- Floor for the electrical and air units in the base of a microscope cabinet; one lies at each side.
- Datum: tray middle, x right, y back, mm.
- It spans two 51 mm wide rails centred at y ±383, with M6 threads at x ±60.
- Left units: 22 kg supply, stiff case 150 wide and 476 long over its feet, centred at (-10, 90), M5 at x -60 and 40, y -140 and 320; terminal block 18 wide, M4 at (77, 260) and (77, 320); 4 mm earth studs at (15, 340), (15, 355), (-25, 345).
- Right units: 10 kg controller with shelf, M5 at x -35 and 65, y 55 and 325; air filter, M4 at (0, -240) and (0, -180); reservoir, M4 at x ±58, y -325 and -285.
- Room: 91 to the outer side, 816 lengthwise. Units are fitted from above.
- 120 a year.

Everything here is a flat bearing surface with holes, so the tray is laser-cut from 2.66 mm DC01 sheet, without bends, and zinc plated. Both sides' hole patterns go into the same blank: eight M5, eight M4 and three stud holes. That gives one part instead of a left and a right one.

The width of 176 follows from the left units: the supply reaches 85 to one side of the middle and the terminal block 86 to the other. At 804 long, the tray laps each rail by 44.

The sheet takes about three turns of an M5 thread, so no nuts have to be held underneath. The highest bending is in front of the supply. The front rail carries 216 N × 268/715 = 81 N, and 81 × 210 mm ÷ 208 mm³ = 82 MPa, below the 140 MPa at which DC01 may begin to yield.

The part in FreeCAD (millimetres):

```python
"""Floor tray. Drilled for the units of either side."""

import FreeCAD as App
import Part
from FreeCAD import Vector

SHEET, PLATE = 1.52, 2.66  # 16 and 12 gauge
CLEARANCE = {6: 6.6}


def grid(seat, xs, ys):
    return [seat + Vector(x, y, 0) for x in xs for y in ys]


def about(half, middle=0):
    return (middle - half, middle + half)


CABINET_D = 820
TUBE = 50.8
POST_Y = (SHEET + TUBE / 2, CABINET_D - SHEET - TUBE / 2)
ISOLATOR_X = 235
ISOLATOR_HOLES = 60
CABINET = Vector(0, CABINET_D / 2, 0)
FLOOR_TRAYS = grid(CABINET, about(ISOLATOR_X), [0])
TRAY_BOLTS = grid(Vector(), about(ISOLATOR_HOLES, -ISOLATOR_X), POST_Y)
GUN_SUPPLY, GUN_SUPPLY_SIZE = Vector(-245, 500, 0), (150, 440, 300)
PUMP_DRIVE, PUMP_DRIVE_SIZE = Vector(250, 600, 0), (140, 250, 235)
TERMINAL_BLOCK = Vector(-158, 700, 0)
AIR_FILTER = Vector(235, 200, 0)
AIR_TANK = Vector(235, 105, 0)
SUPPLY_SCREWS = (grid(GUN_SUPPLY, about(50), about(GUN_SUPPLY_SIZE[1] / 2 + 10))
                 + grid(PUMP_DRIVE, about(50), about(PUMP_DRIVE_SIZE[1] / 2 + 10)))
TRAY_UNIT_SCREWS = (grid(TERMINAL_BLOCK, [0], about(30))
                    + grid(AIR_FILTER, [0], about(30))
                    + grid(AIR_TANK, about(58), about(20)))

STUD_D = 4
EARTH_STUDS = grid(Vector(), [-220], (750, 765)) + [Vector(-260, 755, 0)]


def bore(d, seat, places):
    """Cylinders through the tray that sits at seat."""
    return [Part.makeCylinder(d / 2, PLATE + 2, place - seat + Vector(0, 0, -PLATE - 1)) for place in places]


x, y = about(88), about(CABINET_D / 2 - 8)
tray = Part.makeBox(x[1] - x[0], y[1] - y[0], PLATE, Vector(x[0], y[0], -PLATE))
tray = tray.makeFillet(3, [e for e in tray.Edges if e.BoundBox.ZLength > PLATE / 2])

holes = bore(CLEARANCE[6], FLOOR_TRAYS[0], TRAY_BOLTS)
for seat in FLOOR_TRAYS:
    holes += bore(5, seat, SUPPLY_SCREWS)
    holes += bore(4, seat, TRAY_UNIT_SCREWS)
holes += bore(STUD_D, FLOOR_TRAYS[0], EARTH_STUDS)

result = tray.cut(holes)
Part.show(result)
```
